Needed: 1,200 hinge pins a year, three per robot. Each joins a swinging wheel arm to a fork-shaped steel seat. The seat is 80 mm deep over its two 16 mm cheeks, with 48 mm between them, and both cheeks are reamed to 25 mm.

Between the cheeks the arm turns ±3° on two plain bronze bushes, 25 mm bore and 20 mm long, whose centres lie 13.8 mm either side of the middle. The load is up to 8.3 kN across the pin, centred 30 mm from the seat's middle, with dust about. The pin goes in from one side and must come out again for service. An M6 set screw in the far cheek, 72 mm from the near face, presses on it to stop it turning. At each end 6 mm is free beyond the seat.

Bending decides little here: one cheek takes nearly the whole load, 8,040 N, 18.2 mm from the nearer bush's centre. That is 146 N m, or 95 N/mm² in a 25 mm pin. Wear in the bushes matters more, so the pin is C45, turned from bar, with the shank induction-hardened to 55 HRC and ground to 24.96 mm.

A head 32 mm across and 4 mm thick stops it on one side. On the other, a standard circlip sits in a 23.9 mm groove that starts 80.1 mm from the head, just outside the seat. The shank ends at 85 mm, with a 1 mm chamfer to find the bushes.

Hardening stops about 6 mm short of the head and of the groove, so both stay tough. A shallow relief under the head lets the grinding wheel run out, and the head seats flat.

The part in FreeCAD (millimetres):

```python
"""Pivot pin."""

import FreeCAD as App
import Part
from FreeCAD import Vector

PIN_D = 25
SEAT = (84, 80, 15)


def section(profile):
    """The half section of a round piece, from (radius, height) corners."""
    points = [Vector(r, 0, z) for r, z in profile]
    return Part.Face(Part.makePolygon(points + points[:1]))


PIN_R, CLIP_GROOVE = PIN_D / 2 - 0.02, (23.9, 1.3)  # f7 shank; DIN 471 groove
CLIP_Z = -SEAT[1] - 0.1
PIN_GROOVES = [(CLIP_GROOVE[0] / 2, CLIP_Z - CLIP_GROOVE[1], CLIP_Z), (PIN_D / 2 - 0.3, -2, 0)]  # radius, from, to: for the circlip and the grinding wheel


def make_pivot_pin():
    (clip_r, clip_z0, clip_z1), (wheel_r, wheel_z0, wheel_z1) = PIN_GROOVES
    pin = [
        (0, -SEAT[1] - 5), (PIN_R - 1, -SEAT[1] - 5), (PIN_R, -SEAT[1] - 4),
        (PIN_R, clip_z0), (clip_r, clip_z0), (clip_r, clip_z1), (PIN_R, clip_z1),
        (PIN_R, wheel_z0), (wheel_r, wheel_z0), (wheel_r, wheel_z1),
        (16, 0), (16, 3.5), (15.5, 4), (0, 4),
    ]
    return section(pin).revolve(Vector(0, 0, 0), Vector(0, 0, 1), 360)


result = make_pivot_pin()
Part.show(result)
```
